In a lunar rover's battery, twelve of these a year join one row of four cells to the next in series. The cells are 18650s with nickel-plated steel ends, 21 mm apart both along and across the rows; in one row the positive ends face the strap, in the other the negative. Round each positive cap an insulating ring, 18 × 9.5 × 0.3 mm, covers the can's rim, which is negative. The cells are bonded into two aluminium frames. The pack gives up to 10 A. A balance lead is attached at one end of the strap. On the same face, the next strap's cells begin 21 mm beyond, and posts stand 43 mm either side of the middle. There is 0.5 mm of height. The strap is laser welded and sees deep cold and launch vibration.

Current only has to cross from each cell to the one opposite, 21 mm away, at a quarter of 10 A. That makes resistance a small matter, and lets me use stainless 304, which welds readily to the cells' steel ends. A path 14 mm wide and 0.5 thick has about 2.2 mΩ; 2.5 A lose 5 mV and 14 mW in it.

The strap is 75 × 33 mm, laser cut, with 3 mm corners. It reaches 6 mm past the outer cells' centres, stays 5.5 mm from the posts and leaves 9 mm to the next strap. At the positive ends it lies over the cans' negative rims. Only the insulating rings keep it from shorting those cells, so all four must be in place before it is welded.

Three slots, 21 × 5 mm, run between the columns. They split the sheet into four strips, so that each pair of cells can shift a little along the cells' length with little load on its neighbours' welds. Bridges 6 mm wide at the slots' ends keep the four cells of a row in parallel, and bring their common voltage to the balance lead. They bend easily only out of the sheet's plane. Within it they are 6 mm deep instead of 0.5, so 144 times as stiff in bending, and there the frames, not the slots, must spare the welds in vibration. In the cold the frames load them instead: aluminium shrinks more than stainless, by about 0.04 mm per 100 K over the 63 mm between a row's outer cells. The slots hardly relieve that, so a welded sample in its frames must go through cold cycles, and its welds be pulled, before the strap is released.

CAD program (CadQuery, mm):

```python
"""Link strap."""

import cadquery as cq

CELL_PITCH = 21
PARALLEL = 4
STRAP_T = 0.5
PACK_XS = [(k - (PARALLEL - 1) / 2) * CELL_PITCH for k in range(PARALLEL)]
STRAP_W = PACK_XS[-1] - PACK_XS[0] + 12

strap = (
    cq.Workplane("XY")
    .rect(STRAP_W, CELL_PITCH + 12)
    .extrude(STRAP_T)
    .edges("|Z")
    .fillet(3)
    .faces(">Z")
    .workplane(origin=(0, 0, STRAP_T))
    .pushPoints([(x + CELL_PITCH / 2, 0) for x in PACK_XS[:-1]])
    .slot2D(CELL_PITCH, 5, angle=90)
    .cutThruAll()
)

result = strap
```
